A hinge on a clean-bench instrument turns through 105 degrees on a fixed 5.95 mm stainless pin, and must run without grease. Each end of the moving aluminium leg, which is 51 mm wide with an 8 mm bore right through, needs a bearing that stays in place and also keeps the leg off the fixed side faces, 53.4 mm apart. The leg is 12 mm thick, centred on the pin; each bearing takes up to 400 N across the pin, and 120 are needed a year.

Acetal runs dry on stainless steel, so no grease is needed. At 120 a year I turn it from bar.

The body is 20 mm long, so the pressure is 400 / (6 × 20) = 3.3 MPa, modest for acetal. Two bodies leave 11 mm free in the middle of the leg.

It is held by its own press fit: 8.08 mm in an 8 mm bore. Pressing closes the hole, so I turn that to 6.1 mm and expect about 6.0 mm in place, 0.05 mm over the pin. The last 1 mm of the nose tapers by 0.3 mm in radius to start it straight.

A 1 mm flange takes the side thrust. Two of them leave 0.4 mm of end play between the side faces, and at 11 mm across they stay within the leg's 12 mm.

CAD program (OpenSCAD, mm):

```openscad
// Bush.

$fn = 96;

bush_d = 8;
bush_l = 20;
bush_flange_d = 11;
bush_flange_t = 1;
bush_tight = 0.08;
bush_bore = 6.1;  // the bore closes to 6.0 when pressed in

bore = bush_bore / 2;
r = (bush_d + bush_tight) / 2;
flange = bush_flange_d / 2;

// A solid of revolution about Z from [radius, z] corners.
module turned(profile) {
    rotate_extrude()
        polygon(profile);
}

turned([
    [bore, -bush_flange_t],
    [flange, -bush_flange_t],
    [flange, 0],
    [r, 0],
    [r, bush_l - 1],
    [r - 0.3, bush_l],
    [bore, bush_l]
]);
```
